Every pivot of a weight bench turns on a steel axle inside a steel sleeve. This part goes into each end of the sleeve and keeps the two apart.

- Axle: 15 mm diameter, zinc plated, clamped between the faces of a fork.
- Sleeve: bore 18 mm, outside 22 mm, sawn and deburred. Each end stops 2.5 mm short of the fork's face.
- Load: up to 3.8 kN radially on one piece with the user central, standing still; movement is slow and lightly loaded.
- It must turn freely by hand without grease, and keep the sleeve from rubbing on the fork.
- Eight to a bench: 32,000 a year.

At 32,000 a year and without grease, a moulded nylon (PA6) bush is the natural choice. The load acts while the pivot stands still, but only the length of body that touches the sleeve can carry it. Here that is the first 12 mm, and the pressure is 3,800 N / (15.3 x 12 mm), about 21 MPa, less than half of the 46 MPa or so at which moist PA6 yields.

The bore is 15.3 mm at the inner end, for 0.3 mm of play on the axle, and opens to 15.4 mm at the flange as draft. The press fit closes it by about 0.1 mm at the flange and hardly at all 12 mm further in, so in the sleeve it is nearly straight and the axle bears along it. Draft the other way would add to that squeeze, and the axle would bear hardest near the flange. The body is 18.1 mm across at the flange, which grips the 18 mm sleeve, and tapers only to 18.0 mm over its first 12 mm. The last 2 mm are a lead-in, down to 17.7 mm at the tip. It starts easily by hand and leaves the mould without trouble. One long taper to 17.7 mm, begun 2.5 mm from the flange, would touch the sleeve for only 5.4 mm and keep the inner 8.6 mm of the body clear of it. The pressure would then be about 46 MPa, so the nylon near the flange would be squashed and the pivot would grow loose.

A 2 mm flange, as wide as the sleeve, fills most of the 2.5 mm gap and leaves 0.5 mm to the fork. The fork therefore also keeps the bush from working out, so the press fit can be light. The body reaches 14 mm into the sleeve.

CAD program (CadQuery, mm):

```python
"""Bush."""

import cadquery as cq

PIVOT_SLEEVE = (22, 2)  # holds a bush in each end
AXLE = (15, 2)  # the bushes turn on it, and the M10 pivot bolt, fully tightened, clamps it in its fork
PRESS = 0.1
BUSH_FLANGE = 2
BUSH_LENGTH = 14
BUSH_PLAY = 0.3
BUSH_LEAD = 2  # lead-in at the tip; the rest of the body bears on the sleeve


def turned(profile):
    """A solid of revolution about z from (radius, z) corners."""
    return cq.Workplane("XZ").polyline(profile).close().revolve(360, (0, 0, 0), (0, 1, 0))


bore, rim, seat = (AXLE[0] + BUSH_PLAY) / 2, PIVOT_SLEEVE[0] / 2, PIVOT_SLEEVE[0] / 2 - PIVOT_SLEEVE[1] + PRESS / 2

# The bore's draft opens toward the flange, where the press fit closes it again
result = turned([(bore + PRESS / 2, BUSH_FLANGE), (rim, BUSH_FLANGE), (rim, 0), (seat, 0), (seat - PRESS / 2, BUSH_LEAD - BUSH_LENGTH), (seat - 0.2, -BUSH_LENGTH), (bore, -BUSH_LENGTH)])
```
